- Carries a spin coater's lid on its hinge. Sizes are from the hinge's axis, with the lid shut.
- Lid: a 254 mm drum whose rearmost line is 6.35 mm in front of the axis. It reaches from 19 mm below to 68 mm above, with M5 threads at ±25.4 mm, 8.5 and 35 mm up.
- Fixed hinge half: a slot 127 mm wide, with its floor 20 mm below the axis. The lid turns 72° to the rear.
- Two friction cartridges enter along the axis, one from each end. Their heads are 11 mm across and 30 mm long, with 22 teeth that bite 0.15 mm. Each passes 1.5 N m.
- Stop bar: 7.6 mm thick, on a flat 19.05 mm behind the axis, 11 to 35 mm up. Its M6 x 20 screws sit at ±31.75 mm, 24.5 mm up.
- Pushing the open lid against its stop makes up to 3.5 N m.
- Acetone and isopropanol splashes.
- 400 a year.

Solvent splashes and modest loads allow polypropylene, milled from a block. It is 126 mm wide, which leaves 0.5 mm on each side in the slot.

A square lower rear corner would reach 26.6 mm from the axis and strike the slot's floor at 20 mm as the lid opens. It is rounded to 18.5 mm and clears the floor by about 1 mm. The front is hollowed to the lid's 127 mm radius, so the block beds on the drum and cannot rock.

Each cartridge head is pressed 30 mm deep. Its teeth load the plastic with 1,500 N mm / (5.5 × 30 × 22 × 0.15) = 2.8 MPa. The holes end short of the lid screws' counterbores. They are 10.7 mm wide over their full depth of 31 mm: at 11 mm, the size over the teeth, they would give the teeth nothing to bite.

The four M5 screws stand in two rows 26.5 mm apart. The 3.5 N m at the stop pulls one row with 132 N, or 66 N a screw. Their heads sit in counterbores 15 mm deep, which leaves room for plugs against the solvent. The stop bar's M6 screws hold in 12.4 mm of thread.

The part in build123d (millimetres):

```python
"""Lid hinge block.

The solid's origin is on the hinge's axis, z up and y to the rear. HINGE_Y, HINGE_Z, RIM_Z and the screws' places
are counted from the drum's axis and the bench.
"""

from math import sqrt
from build123d import *

BODY_R = 127
RIM_Z = 214
PLUG_D = 10
PURGE_THREAD = 14
GLAND_THREAD = 20
LID_H = 87
HINGE_Y, HINGE_Z = 133.35, 233
HINGE_BACK = 19.05
SLOT_W = 127
KNUCKLE_GAP, KNUCKLE_R, KNUCKLE_UP = 0.5, 18.5, 46.5
KNUCKLE_W = SLOT_W - 2 * KNUCKLE_GAP
KNUCKLE_GRIP = 13
TRUNNION_L, TRUNNION_DRILL = 30, 10.7  # the cartridges' knurled heads, 11 over the teeth: length, and the drill for their holes
KNUCKLE_SPOTS = [(25.4, 268), (25.4, 241.5)]
BAR_T = 7.6
BAR_SCREW_X = 31.75
BAR_SCREW_Z = 257.5
PIVOT_THREAD = 16
G18 = 9.73
NPT38 = 16.7
UN58 = 15.88  # 5/8-20 UN
PITCH = {2.5: 0.45, 3: 0.5, 4: 0.7, 5: 0.8, 6: 1, G18: 0.907, NPT38: 1.411, PURGE_THREAD: 1, PIVOT_THREAD: 1.5,
         GLAND_THREAD: 1.5, UN58: 1.27}
CLEARANCE = {2.5: 2.9, 3: 3.4, 4: 4.5, 5: 5.5, 6: 6.6}
HINGE_SCREW = (5, 25)
BAR_SCREW = (6, 20)
UP, DOWN = (Align.CENTER, Align.CENTER, Align.MIN), (Align.CENTER, Align.CENTER, Align.MAX)
FLIP = Rot(180, 0, 0)
TO_REAR = Rot(-90, 0, 0)
TO_RIGHT = Rot(0, 90, 0)
TO_LEFT = Rot(0, -90, 0)


def lift(z):
    return Pos(0, 0, z)


def drum_y(x):
    return round(sqrt(BODY_R**2 - x**2), 1)


def within(frame, seats):
    """The seats as seen from a piece that stands at frame."""
    return [frame.inverse() * seat for seat in seats]


HINGE_AT = Pos(0, HINGE_Y, HINGE_Z)
KNUCKLE_SEATS = [Pos(s * x, drum_y(x) + KNUCKLE_GRIP, z) * TO_REAR for x, z in KNUCKLE_SPOTS for s in (-1, 1)]
KNUCKLE_ENDS = [HINGE_AT * way * lift(KNUCKLE_W / 2) for way in (TO_LEFT, TO_RIGHT)]
BAR_SEATS = [Pos(s * BAR_SCREW_X, HINGE_Y + HINGE_BACK + BAR_T, BAR_SCREW_Z) * TO_REAR for s in (-1, 1)]


def outline(points, plane=Plane.XZ):
    """A closed sketch through corners (u, v), or (u, v, radius) where they are rounded."""
    with BuildSketch(plane) as sketch:
        Polygon(*[point[:2] for point in points], align=None)
        for u, v, radius in (point for point in points if len(point) == 3):
            fillet(sketch.vertices().sort_by_distance((u, v, 0))[0], radius)
    return sketch.sketch


def holes(seats, d, depth):
    with Locations(*seats):
        Cylinder(d / 2, depth, align=DOWN, mode=Mode.SUBTRACT)


def tapped(seats, d, length):
    """Blind threads for screws of that length: the tap goes 1.5 pitches further, its drill 3."""
    holes(seats, d, length + 1.5 * PITCH[d])
    holes(seats, round((d - PITCH[d]) * 20) / 20, length + 3 * PITCH[d])


def counterbored(seats, d, length, head_d):
    holes(seats, CLEARANCE[d], length)
    holes([seat * FLIP for seat in seats], head_d, length)


def saddle(frame):
    """Hollows a piece that stands at frame to sit on the drum."""
    with Locations(frame.inverse()):
        Cylinder(BODY_R, RIM_Z + LID_H, rotation=(0, 0, 180), align=UP, mode=Mode.SUBTRACT)


with BuildPart() as block:
    side = outline([(-HINGE_BACK, -KNUCKLE_R), (HINGE_BACK, -KNUCKLE_R, KNUCKLE_R), (HINGE_BACK, KNUCKLE_UP),
                    (-HINGE_BACK, KNUCKLE_UP)], Plane.YZ)
    extrude(side, KNUCKLE_W / 2, both=True)
    saddle(HINGE_AT)
    holes(within(HINGE_AT, KNUCKLE_ENDS), TRUNNION_DRILL, TRUNNION_L + 1)
    counterbored(within(HINGE_AT, KNUCKLE_SEATS), *HINGE_SCREW, PLUG_D)
    tapped(within(HINGE_AT, BAR_SEATS), *BAR_SCREW)

result = block.part
```
